Each driven wheel of an electric golf trolley is turned by a cross pin in its shaft. This part is fixed to the wheel's hub and takes the pin's torque. The hub's inner end face is the datum.

- Torque: 7.3 N m, in both directions.
- Shaft: 11.95 mm; the wheel slides off it by hand.
- Pin: 4 mm thick and 30 mm long, its axis 16.5 mm inboard of the datum.
- To freewheel, the wheel moves 7 mm outward, and the part must then clear the pin.
- Hub: 54 mm across. Two M5 bolts pass through it at 22 mm radius, opposite each other, with their nuts on this part's inboard face.
- Room: the axle's end cap is 35 mm inboard.
- Wet grass and grit.
- 6,000 a year.

The pin needs a slot that is tight enough not to knock and shallow enough to leave. I make it 31 × 4.3 mm and 6.5 mm deep, in a part 20 mm long. In drive, the pin lies fully inside. After 7 mm of travel it stands 1.5 mm clear of the face.

The slot leaves the pin about 0.2 mm of play, so the pin turns a little in it and its round tips meet the flat flanks first, at a radius of about 13 mm. So 7.3 N m gives 7.3 / 0.026 = 280 N per end, on a narrow line. Damp glass-filled nylon bears about 100 MPa, so the flanks yield until each patch has 2.8 mm²: about 5 mm long and up to 0.8 mm wide, in a dent 0.04 mm deep. The slot can spare that; it adds less than 0.1 mm to the play. Moulding forms the slot, the bore and the bolt bosses in one shot.

The body is a cup, 54 mm across like the hub, with a 3 mm floor and a 2.6 mm rim, open toward the wheel. A thicker block round the slot backs it up. The bolts stand square to the slot, so their bosses stay clear of it. The bore is 12.2 mm at its narrowest, with a cone at its mouth that finds the shaft.

CAD program (CadQuery, mm):

```python
"""Hub coupling. Its inboard face is z = 0 and z runs toward the wheel; the hub's inner end face, the datum, is at z = 20."""

import math
import cadquery as cq

SIDES = (1, -1)  # the two bolts, at +y and -y
DRAFT = 1
FINE_DRAFT = 0.6  # on the slot, the tube round the bore, and the holes
CLEAR = {3: 3.4, 4: 4.5, 5: 5.5, 6: 6.6, 8: 9}  # clearance holes of metric screws


def tan(degrees):
    return math.tan(math.radians(degrees))


HUB_D = 54
HUB_BORE = 12.2
HUB_TUBE = 19
HUB_BOLT_R = 22
COUPLING_L, PIN_SLOT = 20, (31, 4.3, 6.5)


def half_section(*points):
    """The (radius, z) outline of a round piece."""
    return cq.Workplane("XZ").polyline(points).close()


def cored_hole(size, narrow, *mouths):
    """The room of a moulded hole: it has its size at z = narrow, and widens to each mouth."""
    levels = sorted((narrow, *mouths))
    wall = [(size / 2 + abs(z - narrow) * tan(FINE_DRAFT), z) for z in levels]
    return half_section((0, levels[0]), *wall, (0, levels[-1])).revolve()


length, width, depth = PIN_SLOT
outer, lean = HUB_D / 2, COUPLING_L * tan(DRAFT)

coupling = half_section(
    (0, 0),
    (outer - lean - 1, 0),
    (outer - lean, 1),
    (outer, COUPLING_L),
    (outer - 2.6, COUPLING_L),
    (outer - 2.6 - lean, 3),
    (0, 3),
).revolve()

tube = (
    cq.Workplane("XY", origin=(0, 0, 3))
    .circle(HUB_TUBE / 2)
    .extrude(COUPLING_L - 3, taper=FINE_DRAFT)
)
coupling = coupling.union(tube)

pillar = half_section((0, 3), (4.8, 3), (4.6, COUPLING_L), (0, COUPLING_L)).revolve()
for side in SIDES:
    coupling = coupling.union(pillar.translate((0, side * HUB_BOLT_R, 0)))

slot_wall = (
    cq.Workplane("XY", origin=(0, 0, 3))
    .slot2D(length + 6, width + 6)
    .extrude(depth, taper=DRAFT)
)
coupling = coupling.union(slot_wall)

# the drive pin turns it both ways
pin_slot = (
    cq.Workplane("XY")
    .placeSketch(cq.Sketch().rect(length, width).vertices().fillet(1))
    .extrude(depth, taper=FINE_DRAFT)
)
coupling = coupling.cut(pin_slot)

coupling = coupling.cut(cored_hole(HUB_BORE, 3, 0, COUPLING_L))
lead_in = half_section((0, 0), (HUB_BORE / 2 + 1, 0), (HUB_BORE / 2 - 1, 2), (0, 2)).revolve()
coupling = coupling.cut(lead_in)

bolt_hole = cored_hole(CLEAR[5], 3, 0, COUPLING_L)
for side in SIDES:
    coupling = coupling.cut(bolt_hole.translate((0, side * HUB_BOLT_R, 0)))

result = coupling
```
